Hanging from the end of a robot's forearm, this part carries the drive that turns the tool; 400 are made a year. Measure from the wrist's pivot and the arm's middle plane. The forearm's nose is 132 mm wide, and 40 mm journals of the pivot stick out on both sides. They are put in from outside, once this part stands round the nose; each has a 52 mm head, 4 thick. The near head's outer face lies 92 to the near side; the far head bears, over a 1 mm shim, on a face 94 to the far side. The tool's axis is upright, 170 ahead. Its reducer, with a 120 mm body and twelve M5 screws on radius 66.5, seats from below at 124 under the pivot. Its 80 mm square motor stands on top at 92 under the pivot, with a 70 mm pilot and four M5 screws on radius 45. A levelling link's pin, with a 22 mm pilot and an M10 screw, meets a face 94 to the near side, 168 ahead and 152 above. On the far side, a vacuum ejector seats 92 out, with two M4 screws 106 and 160 ahead and 96 under the pivot, and a cable clip seats 112 out, with an M5 screw 62 ahead and 27 under. The link pushes or pulls with 3 kN, the tool carries 25 kg, and weight here slows the whole robot.

Weight at the arm's end counts most, so this is one sand casting in A356, aged to T6, instead of iron or several bolted plates.

Two cheeks, 20 mm thick and 144 mm apart inside, straddle the nose with 6 mm of air on each side. A 14 mm floor joins them. Under it a ring of 84 mm radius seats the reducer, and the motor stands on the floor between the cheeks, so one casting holds both in line.

Only the near cheek rises into an ear for the link. The far one stays low, as nothing pulls on it up there. A boss behind the link's pin deepens its seat.

The two 40 mm bores lie in one line and are bored together. An M8 set screw in the far cheek bears on the journal, so that the pivot can't creep round in its bores.

CAD program (CadQuery, mm):

```python
"""Wrist bracket, in side view from the wrist's pivot: X ahead, Y up, Z from the arm's middle plane to the near side. Axis 4 is the tool's."""

import math
import cadquery as cq

WRIST_REACH = 170  # wrist pivot to axis 4
FRONT_PIN = (168, 152)
DRAFT = 1.5
EDGE_BREAK = 0.5  # round the machined faces of castings
HAND_SCREW_IN = 12.5
PITCH = {4: 0.7, 5: 0.8}
CLIP_SCREW_IN = 9
SMALL = dict(pilot=70, bolt_r=45, bolt=5)
PIN_PILOT_D = 22
PIN_PILOT_L = 10
EAR_FACE = 94
WRIST_SEAL = (40, 55, 7)
WRIST_HEAD_D = 52
WRIST_HEAD_T = 4
WRIST_SET_SCREW, WRIST_SET_AT = (8, 20), (235, -82)  # thread and length; angle and side
PLATE_IN, PLATE_OUT, LOBE_R, EAR_R, EAR_BOSS_IN = 72, 92, 43, 38, 58
WRIST_BOSSES = [(27, PLATE_OUT - 1, EAR_FACE, *FRONT_PIN), (31, 1 - PLATE_OUT, -EAR_FACE, 0, 0)]  # under the link's pin and round the far journal: radius, root, face, place
WRIST_FLOOR, WRIST_UNDER, WRIST_SEAT, WRIST_ROOF = -92, -108, -124, -104
WRIST_RING_R, WRIST_NOSE_R, HAND_PAD_R = 84, 89, 55
HAND_CASE_D = 120
HAND_CASE_BOLTS = (66.5, 12, 15)  # radius, count, first angle
WRIST_CLIP_AT = (62, -27, -112)  # on the far plate
EJECTOR_AT = (133, -86)
EJECTOR_SCREWS = [(-27, -10), (27, -10)]
EJECTOR_SCREW_IN = 12


def outline(points):
    """A face through (x, y) or (x, y, corner radius)."""
    sketch = cq.Sketch().polygon([p[:2] for p in points + points[:1]])
    for p in points:
        if len(p) > 2:
            sketch = sketch.reset().vertices(cq.selectors.NearestToPointSelector((p[0], p[1], 0))).fillet(p[2])
    return sketch.reset()


def plate(points):
    """A side plate on the near side, with draft outward and a rounded outer rim."""
    return (
        cq.Workplane("XY", origin=(0, 0, PLATE_IN))
        .placeSketch(outline(points))
        .extrude(PLATE_OUT - PLATE_IN, taper=DRAFT)
        .faces(">Z")
        .edges()
        .fillet(3)
    )


def round_body(points, side="XZ", origin=(0, 0, 0)):
    """A body of revolution through (r, height), about the upright axis of that side view."""
    return cq.Workplane(side, origin=origin).polyline(points).close().revolve(360, (0, 0, 0), (0, 1, 0))


def boss(r, z0, z1, x=0, y=0, edge=0):
    """A round boss of radius r at z0, with draft toward z1; edge is the chamfer round a machined face."""
    slope = math.tan(math.radians(DRAFT))
    top = r - abs(z1 - z0) * slope
    rim = [(top, z1)]
    if edge:
        drop = edge / (1 - slope)
        rim = [(top + drop * slope, z1 - math.copysign(drop, z1 - z0)), (top - edge, z1)]
    return round_body([(0, z0), (r, z0), *rim, (0, z1)], origin=(x, y, 0))


def upright(x, y):
    """The floor's axes within a side view, at that place."""
    return cq.Workplane(cq.Plane(origin=(x, y, 0), xDir=(1, 0, 0), normal=(0, 1, 0)))


def tapped(d, engaged, places):
    """Blind threads along the workplane's normal, with the tap drill's hole and point under them."""
    thread, drilled = engaged + 2 * PITCH[d], engaged + 4 * PITCH[d]
    core = (d - PITCH[d]) / 2
    hole = round_body(
        [(0, 0), (d / 2, 0), (d / 2, thread), (core, thread), (core, drilled), (0, drilled + core * math.tan(math.radians(20)))]
    ).val()
    return places.eachpoint(lambda place: hole.moved(place), True)


# casting
front = WRIST_REACH + WRIST_NOSE_R
lobe = [(78, WRIST_UNDER, 4), (-LOBE_R - 18, -8, LOBE_R), (-6, LOBE_R + 14, LOBE_R - 4)]
ear = [
    (82, -2, 46),
    (FRONT_PIN[0] - EAR_R + 10, FRONT_PIN[1] + EAR_R + 2, EAR_R - 6),
    (FRONT_PIN[0] + EAR_R + 6, FRONT_PIN[1] + EAR_R - 4, EAR_R - 6),
    (178, -72, 70),
]
near_plate = plate(lobe + ear + [(236, WRIST_FLOOR - 3), (236, WRIST_UNDER)])
far_plate = plate(lobe + [(110, -20, 60), (190, WRIST_FLOOR - 3), (190, WRIST_UNDER)]).mirror("XY")
floor = (
    upright(0, WRIST_UNDER)
    .placeSketch(
        outline([(90, -PLATE_IN - 1), (236, -PLATE_IN - 1), (front + 6, -30, 60), (front + 2, PLATE_IN + 1, 70), (90, PLATE_IN + 1)])
    )
    .extrude(WRIST_FLOOR - 2 - WRIST_UNDER)
)
ring = upright(WRIST_REACH, WRIST_SEAT).circle(WRIST_RING_R).extrude(WRIST_UNDER + 1 - WRIST_SEAT).faces("<Y").edges().chamfer(EDGE_BREAK)
hand_pad = round_body(
    [(0, WRIST_FLOOR - 3), (HAND_PAD_R + 3, WRIST_FLOOR - 3), (HAND_PAD_R, WRIST_FLOOR), (0, WRIST_FLOOR)], "XY", (WRIST_REACH, 0, 0)
)
# the post of a P-clip on the far side
clip_x, clip_y, clip_face = WRIST_CLIP_AT
clip_pad = cq.Workplane("XY", origin=(clip_x, clip_y + 9, clip_face)).slot2D(34, 16, 90).extrude(1 - PLATE_OUT - clip_face, taper=-DRAFT)

body = near_plate.union(floor).union(far_plate).union(ring).union(hand_pad)
for sizes in WRIST_BOSSES:
    body = body.union(boss(*sizes, edge=EDGE_BREAK))
body = body.union(boss(24, PLATE_IN + 1, EAR_BOSS_IN, *FRONT_PIN)).union(clip_pad)

# wrist journals, with the head's recess in the near plate
seal_r, head_r = WRIST_SEAL[0] / 2, (WRIST_HEAD_D + 0.5) / 2
body = body.cut(
    round_body(
        [
            (0, -EAR_FACE - 1),
            (seal_r + 1.5, -EAR_FACE - 1),
            (seal_r, -EAR_FACE + 0.5),
            (seal_r, PLATE_OUT - WRIST_HEAD_T),
            (head_r, PLATE_OUT - WRIST_HEAD_T),
            (head_r, PLATE_OUT - 0.5),
            (head_r + 1.5, PLATE_OUT + 1),
            (0, PLATE_OUT + 1),
        ]
    )
)

# set screw
angle, side = math.radians(WRIST_SET_AT[0]), WRIST_SET_AT[1]
outward = (math.cos(angle), math.sin(angle), 0)
set_mouth = cq.Plane(origin=(LOBE_R * outward[0], LOBE_R * outward[1], side), xDir=(0, 0, 1), normal=outward)
body = body.cut(cq.Workplane(set_mouth).circle(WRIST_SET_SCREW[0] / 2).extrude(-(LOBE_R - seal_r + 1)))

# the seat of the link's pin: pilot bore and M10 thread
pilot_r, pilot_end = PIN_PILOT_D / 2, EAR_FACE - PIN_PILOT_L - 1
body = body.cut(
    round_body(
        [
            (0, EAR_BOSS_IN - 1),
            (5, EAR_BOSS_IN - 1),
            (5, pilot_end),
            (pilot_r, pilot_end),
            (pilot_r, EAR_FACE - 0.5),
            (pilot_r + 1.5, EAR_FACE + 1),
            (0, EAR_FACE + 1),
        ],
        origin=(*FRONT_PIN, 0),
    )
)

# axis 4: the hand's case and the motor's pilot
case_r, motor_r = HAND_CASE_D / 2, SMALL["pilot"] / 2
body = body.cut(
    round_body(
        [
            (0, WRIST_SEAT - 1),
            (case_r + 1.5, WRIST_SEAT - 1),
            (case_r, WRIST_SEAT + 0.5),
            (case_r, WRIST_ROOF),
            (motor_r, WRIST_ROOF),
            (motor_r, WRIST_FLOOR + 1),
            (0, WRIST_FLOOR + 1),
        ],
        "XY",
        (WRIST_REACH, 0, 0),
    )
)
bolt_r, count, first = HAND_CASE_BOLTS
body = body.cut(tapped(5, HAND_SCREW_IN, upright(WRIST_REACH, WRIST_SEAT).polarArray(bolt_r, first, 360, count)))
body = body.cut(
    upright(WRIST_REACH, WRIST_ROOF - 1)
    .polarArray(SMALL["bolt_r"], 45, 360, 4)
    .circle(SMALL["bolt"] / 2)
    .extrude(WRIST_FLOOR + 1 - (WRIST_ROOF - 1))
)

# clip and ejector screws
body = body.cut(tapped(5, CLIP_SCREW_IN, cq.Workplane("XY", origin=WRIST_CLIP_AT).pushPoints([(0, 0)])))
body = body.cut(tapped(4, EJECTOR_SCREW_IN, cq.Workplane("XY", origin=(*EJECTOR_AT, -PLATE_OUT)).pushPoints(EJECTOR_SCREWS)))

result = body
```
